Please design the cap over a servo motor's encoder. It must keep IP65 at 95 °C and come off for service by hand.

Datum is its open face, z away from the motor, y toward the cables. It fits over a spigot 69.96 mm across and 4.5 high, which carries a 1.5 mm O-ring. M3 × 10 screws enter the motor at (±35.5, ±22.5) and need at least 5 mm of thread there. The encoder and its wires fill a radius of 32 up to z 16.

A cable hood, 28 wide, sits on a flat at y 40 from z 4.5 to 19.1. It is held by M2 screws at x ±11, z 15.5. Its gasket has a window 14 × 5.4 centred at z 14.5, through which a plug 12.75 wide and 2 thick must pass.

Keep within 25 mm of length and an 80 mm square. The motor's mounting bolts lie in line with (±31.8, ±31.8); leave a way 11 mm across past the cap for each bolt and its key. We need 10,000 a year.

A thin closed shell with one accurate bore is a natural die casting, so it is A380 with its draft along the axis. Only the mouth, the screw holes, the cable slot and the hood's seat are machined.

The dome is 76 across and 21 long. Its roof is 2.5 thick, which leaves 2.5 above the encoder's wires. The mouth is bored to 70 for 5 mm, a little deeper than the spigot, with a 0.5 lead-in that the O-ring slides over.

Ears on the left and right carry the screws. They are 4.5 thick, so an M3 × 10 reaches 5.5 into the motor.

A round dome offers no seat for a gasket. A pad 37 wide therefore rises from it and is milled flat at y 40. The slot is 14 × 5.4, like the gasket's window, and is cut 10 deep to break through into the encoder's space. The M2 threads are 4 deep and end blind, so they open no path for water.

The part in CadQuery (millimetres):

```python
"""Encoder cover."""

import math
import cadquery as cq

FRAME = 80
LOBE, LOBE_R, CHANNEL_R = 52.6, 3.5, 5.5  # width of each flat side, its edges, and the corner channels, which leave 11 clear round each mounting bolt
FRONT_L, HOUSING_L, REAR_L, COVER_L = 16.5, 59.5, 11, 21
HOUSING_AT = FRONT_L
REAR_AT = HOUSING_AT + HOUSING_L
COVER_AT = REAR_AT + REAR_L
STOCK = 0.5  # on the machined faces of castings
DRAFT_OUT = 1.7
LEAD_IN = 0.5
FLANGE_CORNER_D = 105
CORNERS = [(1, 1), (-1, 1), (-1, -1), (1, -1)]
TIE_X = 22.5
TIE_Y = 35.5
EAR_X = TIE_Y
EAR_T = 4.5
EAR_HOLE = 3.4
EARS = [(i * EAR_X, j * TIE_X) for i, j in CORNERS]
TAP_DRILL = {2: 1.6, 2.5: 2.05, 3: 2.5, 4: 3.3, 5: 4.2}
PITCH = {2: 0.4, 2.5: 0.45, 3: 0.5, 4: 0.7, 5: 0.8}
COVER_SPIGOT_D = 70
DOME_D, DOME_R, DOME_WALL, COVER_BORE_L = 76, 10, 2.5, 5
PAD_W, PAD_L, PAD_R, BLEND_R, EAR_BLEND_R = 37, 20.2, 2.4, 1.5, 1
HOOD_SCREW_Y = 11
HOOD_THREAD_L = 4
FEEDBACK_HOOD = dict(at=102.5, front=-11, nose=12, high=10.5, top=24.5, lead=6, lead_h=4.8, exit=(-7.9, 9.1), heading=135, slot=(-1, 5.4, 14))
FEEDBACK_SLOT_DEPTH = 10


def lean(height, degrees):
    return height * math.tan(math.radians(degrees))


def revolved(*corners):
    """A solid turned about Z, its section through (radius, z)."""
    return cq.Workplane("XZ").polyline(corners).close().revolve(360, (0, 0, 0), (0, 1, 0))


def body_section(z=0, inset=0):
    """Four flat lobes, with a channel at each corner for the mounting bolts and their key."""
    frame, lobe = FRAME - 2 * inset, LOBE - 2 * inset
    section = (
        cq.Sketch()
        .rect(frame, lobe)
        .rect(lobe, frame)
        .clean()
        .vertices("not(<X or >X or <Y or >Y)")
        .fillet(CHANNEL_R + inset)
        .reset()
        .vertices("<X or >X or <Y or >Y")
        .fillet(LOBE_R - inset)
        .reset()
    )
    return section.wires().val().moved(cq.Location(cq.Vector(0, 0, z)))


def tapped_hole(d, thread_l, origin):
    """A blind tapped hole from origin down -Y: the thread at its major diameter, the tap drill two pitches deeper."""
    r, depth = TAP_DRILL[d] / 2, thread_l + 2 * PITCH[d]
    return (
        cq.Workplane("XY", origin=origin)
        .polyline([(0, 0), (d / 2, 0), (d / 2, -thread_l), (r, -thread_l), (r, -depth), (0, -depth - lean(r, 20))])
        .close()
        .revolve(360, (0, 0, 0), (0, 1, 0))
    )


def cover_casting():
    """A round dome with an ear strip on each side and a flat pad for the feedback hood."""
    face, r, bore, roof = -STOCK, DOME_D / 2, COVER_SPIGOT_D / 2 - STOCK, COVER_L - DOME_WALL
    dome = (
        revolved((0, face), (r, face), (r - lean(COVER_L - face, DRAFT_OUT), COVER_L), (0, COVER_L))
        .edges(">Z")
        .fillet(DOME_R)
    )
    pad = (
        cq.Workplane("XY", origin=(0, FRAME / 2 + 2 * STOCK - FRAME / 8, face))
        .rect(PAD_W, FRAME / 4)
        .extrude(PAD_L - face, taper=1.3)
        .edges()
        .filter(lambda e: e.Center().z > 0 and e.Center().y > FRAME / 3)
        .fillet(PAD_R)
    )
    casting = (
        dome.union(pad)
        .edges()
        .filter(lambda e: e.geomType() in ("HYPERBOLA", "BSPLINE") or e.geomType() == "CIRCLE" and abs(e.Center().z - PAD_L) < 0.01)
        .fillet(BLEND_R)
    )

    draft = DRAFT_OUT + 0.5
    body = cq.Solid.makeLoft([body_section(face), body_section(EAR_T, lean(EAR_T - face, draft))], True)
    wedge = (
        cq.Workplane("XY", origin=(0, 0, face))
        .polyline([(1, 0), (FRAME, 1 - FRAME), (FRAME, FRAME - 1)])
        .close()
        .extrude(EAR_T - face, taper=draft)
    )
    ear = cq.Workplane(obj=body).intersect(wedge)
    casting = (
        casting.union(ear)
        .union(ear.rotate((0, 0, 0), (0, 0, 1), 180))
        .edges("%CIRCLE")
        .filter(lambda e: abs(e.Center().z - EAR_T) < 0.01 and e.radius() > DOME_R)
        .fillet(EAR_BLEND_R)
    )

    cavity = (
        revolved((0, face), (bore, face), (bore - lean(roof - face, 2.3), roof), (0, roof))
        .edges(">Z")
        .fillet(DOME_R - DOME_WALL - 1.5)
    )
    return casting.cut(cavity)


far, bore, depth = FLANGE_CORNER_D, COVER_SPIGOT_D / 2, COVER_BORE_L
shift, wide, long = FEEDBACK_HOOD["slot"]
hood_z = FEEDBACK_HOOD["at"] - COVER_AT

cover = cover_casting().cut(
    revolved((far, 0), (bore + LEAD_IN, 0), (bore, LEAD_IN), (bore, depth), (0, depth), (0, -far), (far, -far))
)
cover = cover.cut(cq.Workplane("ZX", origin=(0, FRAME / 2, 0)).rect(FRAME, FRAME).extrude(5))
cover = cover.cut(  # passes the encoder's plug
    cq.Workplane("ZX", origin=(0, FRAME / 2, hood_z + shift)).slot2D(long, wide, 90).extrude(-FEEDBACK_SLOT_DEPTH)
)
for side in (-1, 1):
    cover = cover.cut(tapped_hole(2, HOOD_THREAD_L, (side * HOOD_SCREW_Y, FRAME / 2, hood_z)))
cover = cover.cut(cq.Workplane("XY").pushPoints(EARS).circle(EAR_HOLE / 2).extrude(EAR_T))

result = cover
```
